- Roofs a cooled bay for 20 open reagent tubes, and keeps their drawer from tipping when it is pulled out.
- Datum: top rim of the cold aluminium bed, z = 0; x = 0 in its middle, y = 0 at its front end.
- Bed: 64 x 334 mm. Its side walls fill x = 24.2 to 32 on each side.
- Drawer: leaves forward by 240 mm. It is 48 mm wide up to z = -0.3 and 38 mm wide up to z = 20; its rear end is at y = 326.
- A hook on the drawer's centre line reaches z = 39.5, capped tubes z = 37.
- Tubes: x = ±11, y = 52 to 214 in steps of 18. Pipette tips with 7 mm collars enter from above.
- Pulled out, the 1.4 kg drawer has its centre 88 mm before the bed and its rear end 86 mm inside: 14 x 88 / 86 = 14 N upward.
- A sheet cover lies at z = 46.5.
- Bed at 4 °C, room to 30 °C; wiped with 70% ethanol.
- 300 a year.

Roof and hold-down are one piece. Its side walls stand 39 mm apart, so they reach 4.5 mm over the drawer's shoulders on each side and take the 14 N when it hangs out. The drawer's narrower top runs between them with 0.5 mm on each side.

The tunnel is 40 mm high, which passes the hook by 0.5 mm. A 6 mm roof above it ends 0.5 mm under the cover. Twenty 10 mm holes leave 1.5 mm round a tip's collar and keep the rest of the bay shut to warm air.

HDPE conducts heat far less than aluminium and stands wiping with ethanol, which foam would soak up. At 300 a year it is milled from a block. The tunnel is open at the front, and its two rear corners have a 6.5 mm radius, so a stout cutter can reach 40 mm deep.

Six M3 screws at x = ±28 meet the middle of the bed's walls. Their heads are sunk 28 mm, so 25 mm screws reach 7 mm into the bed.

The part in build123d (millimetres):

```python
"""Cold lid. The brief's datum lies at x = 0, y = -196, z = 194 here."""

from build123d import *

PITCH = 9
BED_Z = 166
BED_T = 10
BED_HALF = 32
BED_WALL = 18
RACK_Z = BED_Z + BED_T
RACK_ENDS = (-200, 130)
BED_TOP = RACK_Z + BED_WALL
BED_ENDS = (RACK_ENDS[0] + 4, RACK_ENDS[1] + 8)
BAY_TOP = 234
BAY_ROOF = 6
BAY_SCREWS = [(x, y) for x in (-28, 28) for y in (-180, -110, 110)]
TUBES = [(x, 2 * PITCH * k - 144) for x in (-11, 11) for k in range(10)]
UP = (0, 0, 1)
RIGHT = (1, 0, 0)
BACK = (0, 1, 0)
CUT, ORIGIN = Mode.SUBTRACT, [(0, 0)]


def on_z(z, points, at=(0, 0)):
    return [(a + at[0], b + at[1], z) for a, b in points]


def facing(point, way, x_dir=None):
    return Plane(origin=point, x_dir=x_dir, z_dir=way).location


def block(x0, x1, y0, y1, z0, z1, mode=Mode.ADD):
    with Locations(((x0 + x1) / 2, (y0 + y1) / 2, (z0 + z1) / 2)):
        Box(abs(x1 - x0), abs(y1 - y0), abs(z1 - z0), mode=mode)


def drill(points, out, d, depth, mode=CUT):
    with Locations(*[facing(p, out) for p in points]):
        Cylinder(d / 2, depth, align=(Align.CENTER, Align.CENTER, Align.MAX), mode=mode)


def boss(d, z0, z1, points=ORIGIN, mode=Mode.ADD):
    drill(on_z(z1, points), UP, d, z1 - z0, mode)


def bore(d, z0, z1, points=ORIGIN):
    boss(d, z0, z1, points, CUT)


def rect(a0, a1, b0, b1, r=0, grow=0):
    w, h = a1 - a0 + 2 * grow, b1 - b0 + 2 * grow
    with BuildSketch() as sketch, Locations(((a0 + a1) / 2, (b0 + b1) / 2)):
        RectangleRounded(w, h, r) if r else Rectangle(w, h)
    return sketch.sketch


def layer(sketch, axis, a, b, mode=Mode.ADD):
    """Extrudes a sketch from a to b along x (drawn in y, z), y (drawn in x, z) or z."""
    plane, way = {"x": (Plane.YZ.offset(a), RIGHT), "y": (Plane.XZ.offset(-a), BACK), "z": (Plane.XY.offset(a), UP)}[axis]
    extrude(plane * sketch, b - a, dir=way, mode=mode)


top = BAY_TOP + BAY_ROOF
with BuildPart() as p:
    block(-BED_HALF, BED_HALF, *BED_ENDS, BED_TOP, top)
    layer(rect(-19.5, 19.5, RACK_ENDS[0] - 5, RACK_ENDS[1] + 1, 6.5), "z", BED_TOP, BAY_TOP, CUT)
    bore(10, BAY_TOP, top, TUBES)
    bore(3.4, BED_TOP, top, BAY_SCREWS)
    bore(6, BED_TOP + 18, top, BAY_SCREWS)

result = p.part
```
